The head of a pneumatic gripper guides two jaws and holds the cranks that drive them. Places are x along the jaw travel and y to the rear from the piston rod's axis, z from the underside. Jaw sliders, 12 mm wide and 11.45 mm high, run along x with their undersides at z 11.5. Each crank is 4 mm thick with a hub of 3.2 mm radius, and turns on a 3 x 12 mm pin at x ±14, z 5.6, loaded with 124 N. The rod ends in a 9.4 mm spool. Below are 2.5 mm dowels at x ±9.5, y −8.2 and M3 threads at x ±15.5, y ±8.65; a cap above uses the same places. A wall stands at y 11.5. The cranks must stay in line while their pins are pressed in, and the pins must not creep out. We make 500 a year, for dusty surroundings.

The jaws run on this part, so it needs an accurate channel with a hard skin. I mill it from 6061-T6 and hard anodise it. It is 23 mm high, and its rear face stays 0.25 mm off the wall. The channel is 12.08 mm wide and 11.5 mm deep, which leaves the greased sliders a few hundredths.

A slot 4.2 mm wide joins the 11 mm hole for the spool to a nest at each end. A crank lies on the nest's floor and against its end, 0.15 mm off its final place, so the pin finds its bore.

The pins go in from the front, through 3.2 mm entries, and are pressed into 2.98 mm holes down to a flat floor. The front cap screws cross these entries and shut the pins in. Each pin bears on about 3 mm a side: 62/(3 × 2.9) = 7 MPa. Drift holes of 1.5 mm drive the pins out, and a cross hole takes grease.

CAD program (build123d, mm):

```python
"""Head."""

import math
from build123d import *

HEAD_H = 23
BODY_X, BODY_Y = 21, 11.5  # half sizes of the gripper body
HEAD_GAP = 0.25  # gasket, head and cap stand clear of the housing
EDGE, BIG_EDGE = 0.5, 1  # chamfers
M3_CLEAR = 3.4
DOWEL_SEAT = 4.5
DOWEL_PRESS, DOWEL_SLIP = 2.48, 2.53
PIVOT_L = 12
PIVOT_PRESS = 2.98
PIVOT_ENTRY, DRIFT_D = 3.2, 1.5  # a pin slides in past the head screw's hole, and is driven out from behind


def pair(x, y):
    return [(-x, y), (x, y)]


HEAD_SCREWS = pair(15.5, -8.65) + pair(15.5, 8.65)  # the rear pair stands behind the jaws
CAP_DOWELS = pair(9.5, -8.2)
BODY_DOWELS = CAP_DOWELS
PILOT_HOLE = 11
BREAK = 0.3  # chamfer on the channel's top edges and round the opening in its floor
PIVOT_X, PIVOT_H = 14, 5.6
GREASE_D, GREASE_H = 1.5, 3.3
CHANNEL_W, CHANNEL_H = 12.08, 11.5  # hard anodising takes 0.025 off the width
CRANK_T = 4
HUB_R = 3.2
CRANK_SLOT_W, NEST_D, NEST_PLAY = 4.2, 6, 0.15  # a crank lies on the floor and against the end of its nest while its pin goes in
NEST_X = PIVOT_X + HUB_R + NEST_PLAY - math.sqrt(NEST_D**2 - CRANK_T**2) / 2
NEST_H = PIVOT_H - HUB_R - NEST_PLAY
NEST_FLARE = 1
WINDOW_L = 19  # between the nests' floors, on whose edges the pinned cranks rest until they meet the rod
HIGH = (Align.CENTER, Align.CENTER, Align.MAX)


def outline(corners):
    """A sketch through (x, y) or (x, y, radius) corners."""
    with BuildSketch(mode=Mode.PRIVATE) as sketch:
        Polygon(*[c[:2] for c in corners], align=None)
        for x, y, radius in (c for c in corners if len(c) == 3):
            fillet(sketch.vertices().sort_by_distance((x, y, 0))[0], radius)
    return sketch.sketch


def both_sides(half):
    """The whole outline, anticlockwise, from its half at +x."""
    return half + [(-c[0], *c[1:]) for c in reversed(half)]


def front_at(y):
    """The plane of a face that looks toward -y; its coordinates are x and z."""
    return Plane((0, y, 0), x_dir=(1, 0, 0), z_dir=(0, -1, 0))


UNDERSIDE = Plane((0, 0, 0), x_dir=(-1, 0, 0), z_dir=(0, 0, -1))  # its coordinates are -x and y
HEAD_PLAN, CAP_PLAN = (both_sides([(BODY_X - cut, -BODY_Y), (BODY_X, cut - BODY_Y), (BODY_X, BODY_Y - HEAD_GAP - cut), (BODY_X - cut, BODY_Y - HEAD_GAP)])
                       for cut in (EDGE, BIG_EDGE))

top, pivots = Plane.XY.offset(HEAD_H), pair(PIVOT_X, PIVOT_H)
with BuildPart() as head:
    extrude(outline(HEAD_PLAN), HEAD_H)
    with Locations(top):
        Box(2 * BODY_X, CHANNEL_W, CHANNEL_H, align=HIGH, mode=Mode.SUBTRACT)
    chamfer([e for e in head.edges().group_by(Axis.Z)[-1].filter_by(Axis.X) if abs(e.center().Y) < CHANNEL_W / 2 + EDGE], BREAK)
    with BuildSketch():
        SlotOverall(WINDOW_L, CRANK_SLOT_W)
        Circle(PILOT_HOLE / 2)
    with BuildSketch(Plane.XY.offset(NEST_H)):
        Rectangle(2 * NEST_X, CRANK_SLOT_W)
        with Locations(*pair(NEST_X, 0)):
            Circle(NEST_D / 2)
    extrude(amount=HEAD_H, mode=Mode.SUBTRACT)
    floor = head.faces().filter_by(Plane.XY).sort_by_distance((0, 0, HEAD_H - CHANNEL_H))[0]
    chamfer(floor.inner_wires()[0].edges(), BREAK)
    with Locations(top.offset(-CHANNEL_H)):
        with Locations(*pair(NEST_X, 0)):
            CounterSinkHole(NEST_D / 2, NEST_D / 2 + NEST_FLARE, HEAD_H - CHANNEL_H - NEST_H, counter_sink_angle=90)
    with Locations(*HEAD_SCREWS):
        Hole(M3_CLEAR / 2)
    for face, places, d in ((top, CAP_DOWELS, DOWEL_PRESS), (UNDERSIDE, BODY_DOWELS, DOWEL_SLIP)):
        with Locations(face):
            with Locations(*places):
                Hole(d / 2, DOWEL_SEAT)
    with Locations(front_at(-BODY_Y)):
        with Locations(*pivots):
            CounterBoreHole(PIVOT_PRESS / 2, PIVOT_ENTRY / 2, BODY_Y - PIVOT_L / 2, BODY_Y + PIVOT_L / 2)
            Hole(DRIFT_D / 2)
    with Locations(Plane.YZ.shift_origin((0, 0, GREASE_H))):  # grease for the cranks and sliders
        Hole(GREASE_D / 2)

result = head.part
```
